- Upright wall that carries the electrics of a laboratory instrument, all reached from one side. Datum: base plate's top; y along the wall; x 0 at its front.
- Base: M4 threads 14 mm behind the front, at y -60, 40, 140 and 222. Two stays from behind, M4, at y ±80, height 300.
- Three drivers centred at y 36, 116 and 196, height 231: M4, 110 apart vertically.
- Boards centred at y -64: one at height 228 (M3 on 102 x 110), one at 67 (102 x 100).
- Power supply on its own plate: M4 at (76, 141), (148, 141) and (0.5, 72). Screw heads stand out behind that plate at y 45 and 195, heights 47 and 97.
- Six cable bushes for 24 mm holes, between the upper and lower units.
- About 2.5 kg in all. Room: y -145 to 255, 380 high. Dry.
- Yearly need: 300.

Everything mounts from the front, so the wall needs threads that stay put when nobody can reach behind it. Clinch nuts and clinched standoffs do that in thin sheet.

The tray is galvanised DX51D, 1.52 mm thick, cut by laser and bent once. Galvanised sheet needs no paint in a dry place.

The wall is 361 mm long and 310 high, which just takes in all the units. A 22 mm foot turns backward under it and takes four screws. Two stays hold it at 300 mm, close to its top edge, so 2.5 kg of electrics can't make it sway.

Six 24 mm holes lie in one band at about 150 mm, between the upper and lower rows, so cables from behind reach either row. Four 10 mm holes clear the screw heads behind the supply's plate, which then lies flat.

The part in CadQuery (millimetres):

```python
"""Electrics tray."""

import cadquery as cq

CLEAR = {3: 3.4, 4: 4.5, 5: 5.5, 6: 6.6}  # clearance holes by thread
CLINCH_HOLE = {3: 4.2, 4: 5.4}


def grid(du, dv, nu=2, nv=2):
    return [((i - (nu - 1) / 2) * du, (j - (nv - 1) / 2) * dv) for i in range(nu) for j in range(nv)]


def around(centre, points):
    return [(centre[0] + u, centre[1] + v) for u, v in points]


BASE_Z = 28
REAR_STAYS = [(-80, 328), (80, 328)]
SHEET, PANEL_FOOT = 1.52, 22
PORT_D = 24
TRAY_Y, TRAY_TOP, TRAY_SCREW_Y = (-125, 236), 338, (-60, 40, 140, 222)
TRAY_PORTS = [(-82, 175), (-42, 175), (36, 181), (116, 181), (180, 181), (218, 181)]
SUPPLY_AT = (120, 100)
SUPPLY_SCREWS = grid(150, 50)
CARRIER_SCREWS = [(76, 169), (148, 169), (0.5, 100)]  # the supply comes out on its own plate, the carrier, toward the front
DRIVERS_AT = [(36, 259), (116, 259), (196, 259)]
DRIVER_SCREWS = grid(0, 110, 1, 2)
CONTROLLER_AT = (-64, 256)
CONTROLLER_SCREWS = grid(102, 110)
POWER_BOARD_AT = (-64, 95)
POWER_BOARD_SCREWS = grid(102, 100)
FOOT_HOLE = 14  # from a panel's face to the screws in its foot
TRAY_SCREWS = [(-FOOT_HOLE, y) for y in TRAY_SCREW_Y]


def up(points):
    return around((0, -BASE_Z), points)


DRIVER_HOLES = [p for at in DRIVERS_AT for p in around(at, DRIVER_SCREWS)]
SUPPLY_HOLES = around(SUPPLY_AT, SUPPLY_SCREWS)
BOARD_HOLES = around(CONTROLLER_AT, CONTROLLER_SCREWS) + around(POWER_BOARD_AT, POWER_BOARD_SCREWS)

# the bent sheet, with an inside radius of one sheet thickness
tray = (
    cq.Workplane("XZ", origin=(0, TRAY_Y[0], 0))
    .moveTo(-PANEL_FOOT, 0)
    .lineTo(-2 * SHEET, 0)
    .tangentArcPoint((0, 2 * SHEET), relative=False)
    .lineTo(0, TRAY_TOP - BASE_Z)
    .lineTo(-SHEET, TRAY_TOP - BASE_Z)
    .lineTo(-SHEET, 2 * SHEET)
    .tangentArcPoint((-2 * SHEET, SHEET), relative=False)
    .lineTo(-PANEL_FOOT, SHEET)
    .close()
    .extrude(TRAY_Y[0] - TRAY_Y[1])
)

# holes in the upright panel
tray = (
    tray.copyWorkplane(cq.Workplane("YZ"))
    .pushPoints(up(REAR_STAYS))
    .hole(CLEAR[4], SHEET)
    .pushPoints(up(SUPPLY_HOLES))
    .hole(10, SHEET)  # clear the heads of the supply's screws
    .pushPoints(up(DRIVER_HOLES + CARRIER_SCREWS))
    .hole(CLINCH_HOLE[4], SHEET)
    .pushPoints(up(BOARD_HOLES))
    .hole(CLINCH_HOLE[3], SHEET)
    .pushPoints(up(TRAY_PORTS))
    .hole(PORT_D, SHEET)
)

# screw holes in the foot
tray = (
    tray.copyWorkplane(cq.Workplane("XY", origin=(0, 0, SHEET)))
    .pushPoints(TRAY_SCREWS)
    .hole(CLEAR[4], SHEET)
)

result = tray
```
